A 4 mm tether that carries up to 687 N runs to and fro between this wheel and a free one 130 mm away, in six strands, so that a servo actuator can haul a small rover up a cliff. From the actuator's flange face as zero, the tether's lanes lie at 4, 10, 16 and 22 mm; the flange has a 28 mm spigot 3 mm high and four M5 threads on a 44 mm circle and gives 70 N m at its peak, and a bearing of 25 mm bore and 15 mm width, which props the wheel's free end, starts at 28 mm. Sand comes in with the tether, and one wheel is needed a year.

The strands pull up to 6 x 687 = 4.1 kN sideways, so the wheel must be held at both ends. I turn wheel and stub in one piece from 6061-T6 and leave it bare. Sandy tether will wear the grooves; how fast is to be tested.

The rim is 100 mm across and 26 wide, with four grooves 5 mm wide and 3 deep. The tether then bends round 94 mm, over twenty times its own thickness. A strand that crosses to the next lane slants 6 mm in 130 and would just touch the grooves' edges if they were square. They would chafe the tether, so all eight are rounded to 0.4 mm and polished, which leaves 0.2 mm of flat on the 1 mm lands between the grooves. The strands meet the free wheel at the same slant, and I ask its designer for the same edges. A 28 mm bore centres the wheel on the flange. Four counterbored M5 screws pass the torque on by friction: 70 / (4 x 0.022) = 800 N at each.

A 32 mm shoulder stops the bearing at 28 mm, and the stub beyond is 25.01 mm, a light press in its ring. Eight 16 mm holes lighten the web and leave 4 mm under the grooves.

The model, in CadQuery:

```python
"""Capstan wheel."""

import cadquery as cq

CLEAR = {3: 3.4, 4: 4.5, 5: 5.5, 6: 6.6, 8: 9}
COUNTERBORE = {4: 8, 5: 9.5, 6: 11}
SEAT_PLAY = 0.02
LEAD = 0.5  # lead-in chamfer
IDLER_BEARING = (25, 52, 15)  # the stub's bearing, a 6205: bore, outside, width
CAPSTAN_D = 100
CAPSTAN_W = 26
GROOVE_EDGE = 0.4  # radius of the grooves' edges, which are polished to spare the tether
CAPSTAN_CIRCLE = 44
CAPSTAN_PILOT = 28
IDLER_SHOULDER = 32
STRUT_GAP = 2
STRUT_FOOT, STRUT_TOP = CAPSTAN_W + STRUT_GAP, CAPSTAN_W + STRUT_GAP + IDLER_BEARING[2]
CAPSTAN_STUB = IDLER_BEARING[0] + SEAT_PLAY / 2

# Half section about z
rim = CAPSTAN_D / 2
section = (
    cq.Workplane("XZ")
    .moveTo(CAPSTAN_PILOT / 2, LEAD)
    .lineTo(CAPSTAN_PILOT / 2 + LEAD, 0)
    .lineTo(rim, 0)
)
for k in range(4):
    z = 1.5 + 6 * k
    section = (
        section.lineTo(rim, z - GROOVE_EDGE)
        .tangentArcPoint((-GROOVE_EDGE, GROOVE_EDGE))
        .lineTo(rim - 3, z)
        .lineTo(rim - 3, z + 5)
        .lineTo(rim - GROOVE_EDGE, z + 5)
        .tangentArcPoint((GROOVE_EDGE, GROOVE_EDGE))
    )
section = (
    section.lineTo(rim, CAPSTAN_W)
    .lineTo(IDLER_SHOULDER / 2, CAPSTAN_W)
    .lineTo(IDLER_SHOULDER / 2, STRUT_FOOT)
    .lineTo(CAPSTAN_STUB / 2, STRUT_FOOT)
    .lineTo(CAPSTAN_STUB / 2, STRUT_TOP - 1)
    .lineTo(CAPSTAN_STUB / 2 - 1, STRUT_TOP)
    .lineTo(8 + LEAD, STRUT_TOP)
    .lineTo(8, STRUT_TOP - LEAD)
    .lineTo(8, 16)
    .lineTo(CAPSTAN_PILOT / 2, 16)
    .close()
)
wheel = section.revolve(360, (0, 0, 0), (0, 1, 0))

wheel = (
    wheel.copyWorkplane(cq.Workplane("XY", origin=(0, 0, CAPSTAN_W)))
    .polarArray(CAPSTAN_CIRCLE / 2, 0, 360, 4)
    .cboreHole(CLEAR[5], COUNTERBORE[5], 5 + 0.4, CAPSTAN_W)
)
wheel = (
    wheel.copyWorkplane(cq.Workplane("XY", origin=(0, 0, CAPSTAN_W)))
    .polarArray(70 / 2, 22.5, 360, 8)
    .hole(16, CAPSTAN_W)
)

result = wheel
```
